- Output shaft of a toggle clamp, with its crank; swings 105 degrees.
- Datum: shaft axis and mid-plane. The arm points the same way as the crank.
- Ends: 9 mm h9 squares, 8.5 mm long, 53 mm over both. A forked arm grips both.
- Bushes, 13.98 mm bore, from 7.1 to 14.1 mm on each side; beyond each an O-ring 14 x 1.2.
- Crank pin: 8 mm dowel, 14 mm long, at 18 mm radius, held fast. A link 5.9 mm thick with an eye of 6.5 mm radius turns on it in the mid-plane.
- When closed, an M5 set screw meets the crank's leading side 21 mm from the axis, 6.5 mm beside the crank's centre line and 4.8 mm below the mid-plane.
- Room: 26 mm radius over the swing, 7.5 mm either side of the mid-plane.
- Load: 75 Nm, so 4.2 kN at the pin.
- 1,000 a year, greased.

Torque enters at the crank and leaves at both ends, so each square carries 37.5 Nm. On 8.98 mm that is about 250 MPa of shear, which calls for heat-treated 42CrMo4. Shaft and crank are milled from one block, so no joint between them can slip. Journals and squares are induction-hardened and ground.

The crank is 14 mm wide, 0.1 short of each bush. A 6.1 mm slot takes the link and leaves cheeks of 3.95 mm, with a hub 18 mm across left solid in between. The pin's hole is 7.98 mm, for a press fit.

The crank's leading side is squared off 6.5 mm from its centre line, so the stop screw meets a flat and not a round eye. Its tip reaches 24.5 mm, 1.5 mm inside the room.

Journals of 13.94 mm run with 0.04 mm of play. The squares' corners are rounded and lie within the journal's diameter, so the bushes slide over them.

The part in CadQuery (millimetres):

```python
"""Drive shaft."""

from math import asin, cos, sin, sqrt, tan
import cadquery as cq

LEAD_IN = 0.3                   # chamfer at the mouth of holes
PRESS = 0.02
CRANK = 18
PIN_D = 8
EYE_R, HUB_R = 6.5, 9
SLOT_W = 6.1
CLEVIS_W = 14
FLANK = asin((HUB_R - EYE_R) / CRANK)       # taper of the crank
SHAFT_L, SQUARE, SQUARE_L, SQUARE_R, SQUARE_CHAMFER = 53, 8.98, 8.5, 1.1, 0.3
CENTRE_D, CENTRE_DEPTH = 1.6, 2.5
JOURNAL_D = 13.94               # the bushes are bored 14 and close to 13.98 when pressed in


def crank_face():
    """The leading side of the eye is squared off as the lug that meets the stop screw."""
    s, c, reach = sin(FLANK), cos(FLANK), CRANK + EYE_R
    root, tip = (HUB_R - EYE_R * c) / s, sqrt(reach ** 2 - EYE_R ** 2)
    blend = HUB_R * tan(FLANK / 2)          # from the root to the ends of its fillet
    return (
        cq.Workplane("XY")
        .moveTo(HUB_R * s, HUB_R * c)
        .threePointArc((-HUB_R, 0), (HUB_R * s, -HUB_R * c))
        .lineTo(CRANK + EYE_R * s, -EYE_R * c)
        .tangentArcPoint((reach, 0), relative=False)
        .tangentArcPoint((tip, EYE_R), relative=False)
        .lineTo(root + blend, EYE_R)
        .tangentArcPoint((root - blend * c, EYE_R + blend * s), relative=False)
        .close()
    )


shoulder = SHAFT_L / 2 - SQUARE_L
journal = (
    cq.Workplane("XY")
    .circle(JOURNAL_D / 2)
    .extrude(shoulder, both=True)
    .faces("|Z").edges()
    .chamfer(0.5)
)

square = (
    cq.Workplane("XY")
    .rect(SQUARE, SQUARE)
    .extrude(SHAFT_L / 2, both=True)
    .edges("|Z").fillet(SQUARE_R)
    .faces("|Z").edges()
    .chamfer(SQUARE_CHAMFER)
)

shaft = (
    crank_face()
    .extrude(CLEVIS_W / 2, both=True)
    .cut(cq.Workplane("XY").box(4 * CRANK, 4 * CRANK, SLOT_W))
    .union(cq.Workplane("XY").circle(HUB_R).extrude(CLEVIS_W / 2, both=True))
    .faces(">Z").workplane(origin=(CRANK, 0, 0))
    .cskHole(PIN_D - PRESS, PIN_D - PRESS + 2 * LEAD_IN, 90)
    .union(journal)
    .union(square)
    .faces(">Z").workplane(origin=(0, 0, 0))
    .cskHole(CENTRE_D, CENTRE_D + 2 * 0.4, 90, CENTRE_DEPTH)
    .faces("<Z").workplane(origin=(0, 0, 0))
    .cskHole(CENTRE_D, CENTRE_D + 2 * 0.4, 90, CENTRE_DEPTH)
)

result = shaft
```
